Three of these members tie the two side channels of a lift platform together and support its tread plate. The channels face each other, with 422 mm between their webs. Each has a 3 mm top flange that reaches 27 mm inward from the web, with a 3 mm inside bend radius. The tread plate lies level on the flanges, and the members must carry it at that same height. Its 4.2 mm tapping screws come down 148 mm to each side of the middle. With the lift folded, an arm passes 34 mm below the flanges' top face. At worst the whole 250 kg rests on the middle of one member. Damp air, wet boots; 900 a year.

With the full 2.45 kN at mid-span and the ends taken as free, the moment is 2.45 × 0.422 / 4 = 259 Nm. A 30 × 30 × 2 mm square tube has a modulus of about 1.8 cm³, so it sees 143 MPa, and plain S235 is enough. At 30 mm deep it clears the folded arm by 4 mm.

The tube is sawn to 422 mm, web to web. To bring its top level with the flanges, the upper 3 mm is milled away over the last 27 mm at each end, and the notch slopes down at the corner to clear the channel's bend. The end then tucks under the flange and can be welded to flange and web. Two 3.3 mm pilot holes in the top wall take the tapping screws, which spares a nut inside a closed tube. It is powder coated with the platform, but only on the outside. With its ends closed by the channels' webs, an undrained tube would hold the water from wet boots that seeps past the screws, and rust through its bare 2 mm walls. A 6 mm hole through the bottom wall 30 mm from each end lets it out, where the bending is only a seventh of that at mid-span.

CAD program (CadQuery, mm):

```python
"""Cross tube. Its ends are notched under the side channels' top flanges, and welded to flange and web; origin in the tube's middle, 15 below the flanges' top face"""

import cadquery as cq

SHEET = 3
TRACK_X = 214
TRACK_W = 30
TRACK_IN = TRACK_X - TRACK_W
CROSS_TUBE = (30, 30, 2)
CROSS_TUBE_X = TRACK_X - SHEET
TREAD_SCREW_X = 148
TREAD_PILOT = 3.3
DRAIN_D, DRAIN_X = 6, CROSS_TUBE_X - 30


def both(size):
    return -size, size


def holes(d, depth, z, *xs):
    """Cutters of diameter d that rise by depth from z."""
    return cq.Workplane("XY", origin=(0, 0, z)).pushPoints([(x, 0) for x in xs]).circle(d / 2).extrude(depth)


def box_section(width, height, wall, length):
    """Cold-formed hollow section to EN 10219."""
    outer = cq.Workplane("XY").box(length, width, height).edges("|X").fillet(2 * wall)
    inner = cq.Workplane("XY").box(length, width - 2 * wall, height - 2 * wall).edges("|X").fillet(wall)
    return outer.cut(inner)


top, notch = CROSS_TUBE[1] / 2, CROSS_TUBE[1] / 2 - SHEET
right = [(TRACK_IN, top), (TRACK_IN, notch), (CROSS_TUBE_X - SHEET, notch), (CROSS_TUBE_X, notch - SHEET), (CROSS_TUBE_X, top)]
right_notch = cq.Workplane("XZ").polyline(right).close().extrude(CROSS_TUBE[0], both=True)

result = (
    box_section(*CROSS_TUBE, 2 * CROSS_TUBE_X)
    .cut(right_notch)
    .cut(right_notch.mirror("YZ"))
    .cut(holes(TREAD_PILOT, CROSS_TUBE[2], top - CROSS_TUBE[2], *both(TREAD_SCREW_X)))
    .cut(holes(DRAIN_D, CROSS_TUBE[2], -top, *both(DRAIN_X)))  # for water that seeps past the tread screws
)
```
